Please design the arm that carries a toggle's pivot in a wing-folding mechanism. Each drone has two, so 10 a year.

Take the rear screw as datum, with x forward along the slider's shaft and y outboard. The arm is fixed on top of a slider by two M2.5 screws at (0, 0) and (6.6, 0). The toggle pivots at (37.8, 3.7) on a bronze bush of 3.96 mm outside diameter, which turns in the arm.

The toggle swings just above the arm: from the slider's top to the toggle's underside there is 2.1 mm. At the pivot, allow 55 N along x and 40 N along y, repeated at every wingbeat. The same part should serve both wings.

The sideways force governs. Its lever from the front screw is 31.2 mm, so the moment there is 40 x 31.2 = 1,250 N mm, and the 55 N, 3.7 mm off the screws' line, add 200. The arm is 6.8 mm wide and 2 mm thick, less the 2.6 mm screw hole, and sees about 106 MPa with the direct pull. Laminate would be close to its strength at every beat, so I use 7075 sheet. At 2 mm it leaves 0.1 mm under the toggle.

The outline is two straight-sided levers: a short one round both screws, and a long one from the front screw to the pivot, where the end has 3.7 mm radius. The pivot hole is reamed to 4.0 mm for a running fit on the bush.

A laser cuts the profile, and the holes are finished in a jig. The part is flat and has no countersinks, so turned over it fits the other wing.

The model, in CadQuery:

```python
"""Servo arm. Projects ahead of the servo slider, and carries the toggle.

x points forward and y outboard, as in the brief, but the origin lies 105.8 mm ahead of the rear screw and 5.3 mm inboard of it, at half the arm's thickness.
"""

import cadquery as cq
from math import acos, atan2, cos, degrees, dist, radians, sin


def polar(length, angle, start=(0, 0)):
    return (start[0] + length * cos(radians(angle)), start[1] + length * sin(radians(angle)))


def heading(a, b):
    return degrees(atan2(b[1] - a[1], b[0] - a[0]))


BOARD = 2
SERVO_PIN = (-102.5, -3)
TOGGLE = (-68, 9)
ARM_SCREWS = [(SERVO_PIN[0] + s * 3.3, 5.3) for s in (1, -1)]
PIVOT_CLEAR = 2.6
LINK_EYE = 4
LINK_END = 3.7


def lever(a, ra, b, rb, thickness):
    """Two circles and the tangents between them."""
    way, lean = heading(a, b), degrees(acos((ra - rb) / dist(a, b)))
    heel = [polar(ra, way + lean, a), polar(-ra, way, a), polar(ra, way - lean, a)]
    toe = [polar(rb, way + s * lean, b) for s in (-1, 0, 1)]
    return (
        cq.Workplane("XY")
        .moveTo(*heel[0])
        .threePointArc(heel[1], heel[2])
        .lineTo(*toe[0])
        .threePointArc(toe[1], toe[2])
        .close()
        .extrude(thickness / 2, both=True)
    )


result = (
    lever(ARM_SCREWS[1], 3.4, ARM_SCREWS[0], 3.4, BOARD)
    .union(lever(ARM_SCREWS[0], 3.4, TOGGLE, LINK_END, BOARD))
    .faces(">Z")
    .workplane(origin=(0, 0, 0))
    .pushPoints(ARM_SCREWS)
    .hole(PIVOT_CLEAR)
    .faces(">Z")
    .workplane(origin=(0, 0, 0))
    .pushPoints([TOGGLE])
    .hole(LINK_EYE)
)
```
